Where the lead leaves a servo's case it needs a guard that keeps out dust, stops sharp bends at the wall and holds the lead against a tug, so that the solder joints inside stay unloaded.

Datum is the centre of the opening on the wall's outer face. The opening is 5.4 mm wide and 2.8 mm high, through a wall 1.2 mm thick. It is split between two case parts that screws draw together around the guard. The lead is flat: three PVC cores side by side, each 1.3 mm in diameter, threaded through before soldering. Inside the wall there is room 7.4 mm wide, 2 mm deep and 2.7 mm above and below the centre. Outside, stay within 7 mm of the wall.

The servo is used outdoors, from 0 to 40 °C. We build 50,000 a year.

The split opening can do the clamping, so the guard needs to be soft: TPE, moulded in one piece, with a slide that forms the passage for the lead.

Its neck fills the 5.4 mm width but is 3.1 mm high in a 2.8 mm opening. Closing the case squeezes it by 0.3 mm onto the cores. How large a tug it resists is to be tested.

Flanges of 7 x 4 mm lie on both sides of the wall, 1.4 mm thick outside and 1 mm inside. They cover the opening's edges and keep the guard from being pulled through.

Outside, the section steps down from the flange to a nose of 5.3 x 2.6 mm that ends 4.6 mm from the wall, so the lead bends over soft material. The passage is 3.85 x 1.2 mm at the nose, slightly under the lead's 3.9 x 1.3 mm, and widens inward with 0.5 degrees of draft for the slide.

CAD program (build123d, mm):

```python
"""Cable boot. The origin lies on the outside of the case wall, and the nose points to -y."""

from build123d import *

SMALL_EDGE_R = 0.2
DRAFT = 0.5
WALL = 1.2
BOOT_NOSE_W = 5.3
BOOT_NOSE_H = 2.6
BOOT_OUT = 4.6
BOOT_FLANGE_W, BOOT_FLANGE_H, BOOT_FLANGE_T, BOOT_R = 7, 4, 1.4, 0.5
BOOT_STEP_W, BOOT_STEP_H, BOOT_STEP_T = 6.1, 3.2, 0.4
BOOT_NECK_W, BOOT_NECK_H, BOOT_INNER_T = 5.4, 2.8, 1  # the opening in the case
BOOT_SQUEEZE = 0.3  # the neck is so much higher than its opening: the case screws clamp it on the lead
WIRE_D = 1.3
BOOT_SLOT = (3 * WIRE_D - 0.05, WIRE_D - 0.1)

steps = [(BOOT_NOSE_W, BOOT_NOSE_H, 0, BOOT_OUT), (BOOT_STEP_W, BOOT_STEP_H, 0, BOOT_FLANGE_T + BOOT_STEP_T),
         (BOOT_FLANGE_W, BOOT_FLANGE_H, 0, BOOT_FLANGE_T), (BOOT_FLANGE_W, BOOT_FLANGE_H, -WALL - BOOT_INNER_T, BOOT_INNER_T)]
with BuildPart() as boot:
    for wide, high, start, length in steps:
        with BuildSketch(Plane.XZ.offset(start)):
            RectangleRounded(wide, high, BOOT_R)
        extrude(amount=length)
    with BuildSketch(Plane.XZ):
        Rectangle(BOOT_NECK_W, BOOT_NECK_H + BOOT_SQUEEZE)
    extrude(amount=-WALL)
    fillet(boot.faces().sort_by(Axis.Y)[0].edges(), SMALL_EDGE_R)
    with BuildSketch(Plane.XZ.offset(BOOT_OUT)):
        SlotOverall(*BOOT_SLOT)
    extrude(amount=-(BOOT_OUT + WALL + BOOT_INNER_T), taper=-DRAFT, mode=Mode.SUBTRACT)

result = boot.part
```
